- Drives the propeller gear of a small quadcopter from a coreless motor.
- Motor shaft: 1 mm, with eight knurled ridges 0.04 mm high. It stands 3 mm above the can, whose top is the datum.
- Mating gear: acetal, 34 teeth, module 0.3, 20°, profile shift -0.3, at 6.75 mm centres. Its teeth lie from 0.45 to 2.05 mm above the can and float 0.15 mm up or down.
- Up to 0.71 mN m at 43,300 rpm, always in one direction, unlubricated.
- 120,000 a year.

The centre distance leaves 2 x 6.75 / 0.3 - 34 = 11 teeth. So few would be undercut at the root, and a profile shift of +0.3 removes most of that while it balances the gear's -0.3. The teeth are thinned by 0.03 mm for backlash.

The tooth force is 0.71 / 1.65 = 0.43 N. Over a 1.6 mm face that bends the tooth at about 3 MPa, which a plastic stands. PA6 runs better dry against acetal than acetal does against itself, and at this number it is moulded.

The face is 1.9 mm. Set 0.3 mm above the can, it covers the gear's teeth through their whole float. The bore is 0.99 mm, so the shaft is gripped lightly and the knurl bites in to carry the torque. That leaves 0.8 mm of wall under the teeth. Both ends of the bore have a 0.15 mm chamfer, so the pinion can be pressed on either way up.

CAD program (build123d, mm):

```python
"""Pinion. Z = 0 is its lower end, 0.3 mm above the top of the motor's can."""

import math
from build123d import *

MODULE = 0.3
PINION_TEETH = 11
SHIFT = 0.3
DEDENDUM = 1.4
PINION_THINNING = 0.03
PINION_FACE = 1.9
PINION_BORE = 0.99
SUB = Mode.SUBTRACT


def toothed(teeth, shift, thinning):
    """An involute wheel of 20 degrees, with a tooth on +X."""
    pressure, pitch = math.radians(20), MODULE * teeth / 2
    base, tip, root = pitch * math.cos(pressure), pitch + MODULE * (1 + shift), pitch - MODULE * (DEDENDUM - shift)
    involute = lambda a: math.tan(a) - a
    half = lambda r: (MODULE * (math.pi / 2 + 2 * shift * math.tan(pressure)) - thinning) / (2 * pitch) + involute(pressure) - involute(math.acos(min(base / r, 1)))
    at = lambda r, a: Vector(r * math.cos(a), r * math.sin(a))
    radii = [root + (tip - root) * k / 5 for k in range(6)]
    edges = []
    for k in range(teeth):
        a, step = 2 * math.pi * k / teeth, 2 * math.pi / teeth
        up, down = ([at(r, a + way * half(r)) for r in radii] for way in (-1, 1))
        edges += [Edge.make_spline(up), Edge.make_line(up[-1], down[-1]), Edge.make_spline(down[::-1]),
                  Edge.make_three_point_arc(down[0], at(root, a + step / 2), at(root, a + step - half(root)))]
    return Face(Wire(edges))


with BuildPart() as pinion:
    with BuildSketch():
        add(toothed(PINION_TEETH, SHIFT, PINION_THINNING))
        Circle(PINION_BORE / 2, mode=SUB)
    extrude(amount=PINION_FACE)
    chamfer(pinion.edges().filter_by(GeomType.CIRCLE).sort_by(SortBy.RADIUS)[:2], 0.15)

result = pinion.part
```
